Inside a pressure roller, two ball bearings must be kept in their hub. This part closes the seat from above.

All diameters share the roller's axis; the datum plane is the hub's inner floor.
- Bearings: size 6004, 42 mm outside, their top flush with the floor. The seal begins at about 35 mm, and only the outer ring may be touched.
- A 23 mm washer on the inner ring stands still while the hub turns.
- Hub floor: 74 mm across, with three M4 threads evenly spaced on a 58 mm circle.
- Load: about 100 N along the axis, from the roller's weight and the drag of the work.
- Putty dust; must come off for bearing changes.

Annual quantity 20.

A flat ring does this job, since bearing and floor are flush and need no step. It is laser-cut from 3 mm S235 and zinc plated.

The bore is 36 mm. That leaves a 3 mm wide band on the bearing's outer ring, just outside the seal, and 6.5 mm all round the standing washer. The outside is 70 mm, so the ring drops into the 74 mm floor with 2 mm free and still has metal outside the M4 heads, which reach 65 mm.

Three 4.5 mm holes lie on the 58 mm circle. The screws also centre the ring, and their 0.25 mm of play each way can't bring the bore's edge onto the seal.

The load is about 33 N for each screw. It acts only 8 to 11 mm inside the screw circle, so 3 mm of steel is ample.

The part in CadQuery (millimetres):

```python
"""Hub cap."""

import math
import cadquery as cq

CLEARANCE = {3: 3.4, 4: 4.5, 5: 5.5, 6: 6.6, 8: 9}


def polar(r, degrees):
    return (r * math.cos(math.radians(degrees)), r * math.sin(math.radians(degrees)))


HUB_LIP_D = 36
HUB_CAP_D, HUB_CAP_T, HUB_CAP_PCD = 70, 3, 58
HUB_CAP_SCREWS = [polar(HUB_CAP_PCD / 2, a) for a in (15, 135, 255)]

result = (
    cq.Workplane("XY")
    .circle(HUB_CAP_D / 2)
    .circle(HUB_LIP_D / 2)
    .pushPoints(HUB_CAP_SCREWS)
    .circle(CLEARANCE[4] / 2)
    .extrude(HUB_CAP_T)
)
```
